Each eye of an underwater stereo camera looks out through a flat acrylic window, 60 mm across, that sits in the end of an 84 mm plastic barrel. The window lies 0.1 mm below the barrel's face. Design what keeps it there.

Six M4 x 70 cap screws on a 72 mm circle pass through your part and the 53 mm long barrel into the camera's housing, so they hold the barrel too. They need at least 10 mm of thread there. The lens looks through a 46 mm bore behind the window, and its view must not be narrowed. The window is 16 mm thick. The lens has a focal length of 6 mm, and the rim of its 17 mm front glass lies 7 mm behind the window. At depth the sea presses the window inward with 3 MPa; on deck it only has to be kept from falling out. The two eyes are 165 mm apart. A pipe clamp grips the barrel from 5 mm behind its face.

The camera bumps along concrete now and then. Two per vehicle, 80 a year.

The sea holds the window at depth, so the ring is a light retainer and a bumper, and plastic will do. Acetal takes up little water, doesn't corrode, and won't chip the acrylic's edge. I turn it from tube and drill it in a jig.

The opening is 52 mm. That covers 4 mm of the window's rim all round and stays wider than the 46 mm bore behind it. As the ring lies well ahead of that bore, the outermost ray counts too. It leaves the glass's rim at 40° and runs at 26° in the acrylic and 29° in the water. Where the front chamfer begins it is 8.5 + 5.9 + 7.6 + 3.9 = 25.9 mm off the axis, just inside the opening's 26 mm. So the view is clear with a sensor of up to 10 mm across its corners, on which a 6 mm lens sees 80°. The outside is 86 mm, which leaves 3 mm of plastic beyond the screw heads' recesses. Both front edges have a 1 mm chamfer.

At 8 mm thick, the ring has room for 4 mm deep recesses, so the M4 heads end flush and don't catch on concrete. Under each head 4 mm of acetal remains. The screws then pass 4 + 53 mm and have 13 mm left for the housing.

The part in CadQuery (millimetres):

```python
"""Window ring. z runs from the front of the camera's housing inward: the barrel's face, on which the ring lies, is at z = -37, and the ring's front at z = -45."""

import cadquery as cq

CLEAR = {3: 3.4, 4: 4.5, 5: 5.5, 6: 6.6, 8: 9}  # ISO 273 medium
BARREL_L = 53
BARREL_SEAT = 16
RING = (86, 52, 8)
RING_SCREW_R = 36

BARREL_FACE = BARREL_SEAT - BARREL_L

ring = (
    cq.Workplane("XY", origin=(0, 0, BARREL_FACE - RING[2]))
    .circle(RING[0] / 2)
    .circle(RING[1] / 2)
    .extrude(RING[2])
    .faces("<Z")
    .edges()
    .chamfer(1)
    .faces("<Z")
    .workplane(origin=(0, 0, 0))
    .polarArray(RING_SCREW_R, 0, 360, 6)
    .cboreHole(CLEAR[4], 8, 4)
)

result = ring
```
